The moving part of an air regulator's valve holds a bonded rubber ring against a seat lip, Ø12.1 inside and Ø13 outside, that faces down 11 mm below the port axis; a Ø3 stem with a Ø3.08 knurl, pressed in from above, pushes it down by up to 2 mm. Its lower end slides and seals in a Ø12.2 cup, open at 16.5 mm and closed at 33 mm below the axis, where a spring of Ø8 inside and Ø10 outside stands 9 mm high when the valve is shut. Moist supply air of up to 1.0 MPa surrounds it at −5 to 60 °C, and a supply change of 0.4 MPa may shift the outlet by at most 0.02 MPa on a diaphragm of 1,486 mm²; 60,000 are needed a year.

Supply pressure must hardly push on this part. A plain disc on a Ø12 seat would feel 0.4 × 113 = 45 N, which is 0.03 MPa at the diaphragm and too much. So a Ø12 tail runs in the cup, and a Ø1.5 hole leads outlet pressure beneath it. Even if the rubber seals at the lip's outer edge, only π × (6.5² − 6²) = 20 mm² stays unbalanced, or 0.005 MPa.

The hole lies 3.1 mm off centre. That leaves 0.85 mm of metal toward the stem and as much toward the hub's edge, and the hole opens inside the spring's Ø8 bore.

A groove with a Ø9.6 floor takes a 1.5 mm O-ring, squeezed by only about 12% to keep drag low. The Ø15 head carries the rubber 1 mm past the lip, around a hub 1.5 mm high. Fully open, the head still clears the cup by 0.5 mm.

All but the small hole lies on one axis, so it is turned from bar. Stainless 303 cuts freely and resists the moist air.

CAD program (CadQuery, mm):

```python
"""Poppet."""

import cadquery as cq

POPPET_R, FACE_Z, HEAD_Z, HUB_R, HUB_TOP = 7.5, -12.3, -14, 4.7, -10.8
TAIL_R, TAIL_Z, TAIL_GLAND, TAIL_RING_Z = 6, -24, 4.8, -21
BALANCE_X, BALANCE_D = 3.1, 1.5  # leads outlet pressure under the tail
STEM_R = 1.5
STEM_FOOT = -17
GLAND_W = 2


def gland(root, z):
    """The groove for an O-ring of 1.5 cord."""
    return (
        cq.Workplane("XY", origin=(0, 0, z - GLAND_W / 2))
        .circle(root + 1.5)
        .circle(root)
        .extrude(GLAND_W)
    )


poppet = (
    cq.Workplane("XZ")
    .polyline([(0, TAIL_Z), (TAIL_R - 0.3, TAIL_Z), (TAIL_R, TAIL_Z + 0.6), (TAIL_R, HEAD_Z), (POPPET_R, HEAD_Z),
               (POPPET_R, FACE_Z), (HUB_R, FACE_Z), (HUB_R, HUB_TOP), (0, HUB_TOP)])
    .close()
    .revolve(360, (0, 0, 0), (0, 1, 0))
    .cut(gland(TAIL_GLAND, TAIL_RING_Z))
)
poppet = (
    poppet.faces(">Z")
    .workplane(origin=(0, 0, HUB_TOP))
    .hole(2 * STEM_R, HUB_TOP - STEM_FOOT)
)
poppet = (
    poppet.faces(">Z")
    .workplane(origin=(0, 0, HUB_TOP))
    .pushPoints([(BALANCE_X, 0)])
    .hole(BALANCE_D)
)

result = poppet
```
